Welding cables and hoses enter a robot's base over a connector box, where a clamp grips them. This part covers clamp and lines against spatter and knocks.

Datum: on the box's flat top, midway between the fixing points; x toward the robot.
- Fixing points: four M6 threads at x ±36, y ±97 mm.
- Clamp inside: 40 mm along x, 156 mm across its feet, 52 mm high at the middle 100 mm.
- Lines run along x, 25 mm above the face: Ø39 at y −24 and Ø22 at y +24. They pass in at the back and out at the front.
- Overhead: a turning beam leaves 235 mm, and a hose clamp on the beam's side leaves 231 mm.
- It carries no working load and must come off without disturbing the lines.
- 1,000 a year.

A hollow cover with sloping sides, no working load and a run of 1,000 a year suits a sand casting in A356, made over a core. The walls are 6 mm.

The inside is about 160 mm wide at the foot, so the clamp's 156 mm fit. One arched opening runs through front and back, 64 mm high and 104 to 112 mm wide. It is open at the bottom, so the hood lifts straight off while the lines stay in their clamp.

The sides lean inward as they rise, which gives the mould its draft. The hood stands 228 mm high, 7 mm under the beam's limit and 3 mm under the hose clamp's. A foot 10 mm thick carries the four screws outside the walls, where a key reaches them. Only the foot's underside is milled; the 6.6 mm holes are drilled.

CAD program (CadQuery, mm):

```python
"""Line hood."""

import math
import cadquery as cq

M6_CLEAR = 6.6  # ISO 273 holes
HOOD_SCREWS = [(-36, -97), (-36, 97), (36, -97), (36, 97)]
HOOD_FOOT, HOOD_WALL, HOOD_PORT = 10, 6, [(-56, -6), (-52, 64), (52, 64), (56, -6)]
HOOD_ROWS = [(-3, -60, 58, 88), (100, -57, 55, 82), (228, -26, 52, 78)]  # z, x from, x to, half width


def oblong(width, height, radius, x=0, z=0):
    """A rounded rectangle about (x, 0) at height z."""
    return cq.Sketch().rect(width, height).vertices().fillet(radius).moved(cq.Location(cq.Vector(x, 0, z)))


def hood_loft(wall):
    levels = [HOOD_ROWS[0][0] - wall, HOOD_ROWS[1][0], HOOD_ROWS[2][0] - wall]
    sections = [
        oblong(x1 - x0 - 2 * wall, 2 * (half - wall), 16 - wall, (x0 + x1) / 2, z)
        for z, (_, x0, x1, half) in zip(levels, HOOD_ROWS)
    ]
    return cq.Workplane("XY").placeSketch(*sections).loft(ruled=True)


def hood_body():
    draft = (HOOD_FOOT + 3) * math.tan(math.radians(3))
    foot = (
        cq.Workplane("XY")
        .placeSketch(
            oblong(100, 216, 10, z=-3),
            oblong(100 - 2 * draft, 216 - 2 * draft, 10 - draft, z=HOOD_FOOT),
        )
        .loft(ruled=True)
    )
    return hood_loft(0).union(foot)


def hood_rooms():
    port = cq.Sketch().polygon(HOOD_PORT + HOOD_PORT[:1]).vertices(">Y").fillet(22)
    return hood_loft(HOOD_WALL).union(cq.Workplane("YZ").placeSketch(port).extrude(70, both=True))


foot_seat = cq.Workplane("XY").rect(150, 250).extrude(-6)
screw_holes = cq.Workplane("XY").pushPoints(HOOD_SCREWS).circle(M6_CLEAR / 2).extrude(HOOD_FOOT)

result = hood_body().cut(hood_rooms()).cut(foot_seat).cut(screw_holes)
```
